Design the fixed half of a clamp that grips the metal neck of a 10 kg laser cleaning head on a robot. The neck is 39.2 mm wide and 41.2 mm high, both ±0.1, and 45 mm long. It lies across the end of a 20 mm round stem, centred on it, with its near side 8 mm from the stem's shoulder. The stem ends in a 14.84 mm square with 1.5 mm corner radii, 3.8 mm long, with an M6 thread in its middle. A loose jaw covers the neck's far side and left side. Its ends are 8 mm thick, and each has two M3 threads, 26 mm apart along the neck and in the middle of that thickness. Heads are changed by hand; 200 clamps are built a year.

The jaw takes two sides of the neck, so this half is an angle round the other two. It is milled from a 6061 block. The outline is cut with the block standing on end, but the grip is not: a cutter along the inner corner would leave its own radius there, and a square-edged neck would ride on it. The grip is milled from the far side toward the stem, 49 mm deep, with a sharp-cornered end mill: its end makes the floor and its flank the wall. One cut so makes both gripping faces, which keeps them square to each other.

The walls are 8 mm and the grip is 42 mm long. With the head hanging sideways, 98 N x 28.5 mm = 2.8 N m bends the floor; beside the stem's pocket 27 mm of width is left, and the stress is about 10 MPa. The thickness is really needed for the fastening: a 4 mm deep square pocket takes the stem's end, and the M6 countersink takes 3.5 of the other 4 mm.

The window is 39 x 41 mm when shut, smaller than any neck in tolerance, so the screws squeeze the neck before the halves touch. The jaw therefore sits a little off in both directions. Its M3 screws get 3.8 mm holes, with heads sunk 1.5 mm in 6.3 mm seats. Outer corners have a 6 mm radius and the end edges a 1 mm chamfer.

The part in build123d (millimetres):

```python
"""Clamp body."""

from typing import NamedTuple
from build123d import *

PITCH = {2.5: 0.45, 3: 0.5, 4: 0.7, 5: 0.8, 6: 1, 8: 1.25, 12: 1.5, 20: 1.5}
CLEAR = {3: 3.4, 4: 4.5, 5: 5.5, 6: 6.6, 8: 9}
HEAD = {3: 5.5, 4: 7, 5: 8.5, 6: 10, 8: 13}  # ISO 4762
SUNK_HEAD = 2.24  # ISO 10642 head, in thread diameters
TENON_W = 15
TENON_R = 1.5
TENON_POCKET = 4
CLAMP_W, CLAMP_H, CLAMP_L, CLAMP_WALL, CLAMP_R, CLAMP_CHAMFER = 55, 57, 42, 8, 6, 1
CLAMP_SCREW_Y, CLAMP_SINK = 13, 1.5
CLAMP_DRAW = 0.4  # drawn shut and empty; the screws squeeze a neck that is up to this much larger each way


class Holes(NamedTuple):
    """Like holes, drilled into the face that `plane` looks out of. kind: "drill", "ream", "tap" or "flat" (flat-bottomed)."""
    plane: Plane
    spots: tuple
    d: float
    depth: float
    kind: str = "drill"
    blind: bool = False
    sink: float = 0  # diameter of a 90 degree countersink

    @property
    def pilot(self):
        """Diameter and depth of the drill that goes ahead of a tap or reamer."""
        if self.kind == "tap":
            return round(self.d - PITCH[self.d], 1), self.depth + 3 * PITCH[self.d]
        return (self.d - 0.15, self.depth + 1) if self.kind == "ream" else (self.d, self.depth)


def above(z):
    return Plane.XY.offset(z)


def chamfered(corners):
    """Radius and z of a half section given as (diameter, z), or (diameter, z, chamfer) where the corner is broken."""
    points, out = [Vector(c[0] / 2, c[1]) for c in corners], []
    for k, corner in enumerate(corners):
        sides = (points[k - 1], points[(k + 1) % len(points)])
        out += [points[k] + (p - points[k]).normalized() * corner[2] for p in sides] if len(corner) > 2 else [points[k]]
    return [(p.X, p.Y) for p in out]


def half_section(corners):
    with BuildSketch(Plane.XZ) as section:
        Polygon(*chamfered(corners), align=None)
    return section.sketch


def hole_shape(holes):
    corners = [(0, 1), (holes.sink + 2, 1), (holes.d, (holes.d - holes.sink) / 2)] if holes.sink else [(0, 0), (holes.d, 0)]
    corners.append((holes.d, -holes.depth - (holes.blind and holes.kind == "ream")))
    if holes.blind and holes.kind == "tap":
        corners += [(holes.pilot[0], -holes.depth), (holes.pilot[0], -holes.pilot[1])]
    with BuildPart() as hole:
        revolve(half_section([*corners, (0, corners[-1][1])]))
    return hole.part


def drill(*patterns):
    """Cuts hole patterns in the part that is being built."""
    cutters = []
    for holes in patterns:
        shape = hole_shape(holes)
        cutters += [holes.plane * Pos(spot) * shape for spot in holes.spots]
    add(cutters, mode=Mode.SUBTRACT)


CLAMP_TOP = Plane(((CLAMP_WALL - CLAMP_W) / 2, 0, 0), (1, 0, 0), (0, 0, -1))
CLAMP_SIDE = Plane((CLAMP_W / 2, 0, CLAMP_H - CLAMP_WALL / 2), (0, 0, 1), (1, 0, 0))
CLAMP_SCREWS = ((0, -CLAMP_SCREW_Y), (0, CLAMP_SCREW_Y))
CLAMP_HOLES = [*[Holes(face, CLAMP_SCREWS, HEAD[3] + 2 * CLAMP_DRAW, CLAMP_SINK, "flat") for face in (CLAMP_TOP, CLAMP_SIDE)],
               *[Holes(face.offset(-CLAMP_SINK), CLAMP_SCREWS, 3 + 2 * CLAMP_DRAW, CLAMP_WALL - CLAMP_SINK) for face in (CLAMP_TOP, CLAMP_SIDE)],
               Holes(above(CLAMP_WALL), ((0, 0),), CLEAR[6], CLAMP_WALL, sink=6 * SUNK_HEAD + 0.2)]


def clamp_half(mode):
    """The square frame parts at two opposite corners: the jaw is what lies in one square, the body is the rest."""
    with BuildPart() as half:
        with BuildSketch(Plane.XZ), Locations((0, CLAMP_H / 2)):
            RectangleRounded(CLAMP_W, CLAMP_H, CLAMP_R)
        extrude(amount=CLAMP_L / 2, both=True)
        chamfer(half.faces().filter_by(Axis.Y).edges(), CLAMP_CHAMFER)
        with Locations((0, 0, CLAMP_H / 2)):
            Box(CLAMP_W - 2 * CLAMP_WALL, CLAMP_L, CLAMP_H - 2 * CLAMP_WALL, mode=Mode.SUBTRACT)
        with Locations((-CLAMP_WALL, 0, CLAMP_H / 2 + CLAMP_WALL)):
            Box(CLAMP_W, CLAMP_L, CLAMP_H, mode=mode)
    return half.part


with BuildPart() as body:
    add(clamp_half(Mode.SUBTRACT))
    with BuildSketch():
        RectangleRounded(TENON_W, TENON_W, TENON_R)
    extrude(amount=TENON_POCKET, mode=Mode.SUBTRACT)
    drill(*CLAMP_HOLES)

result = body.part
```
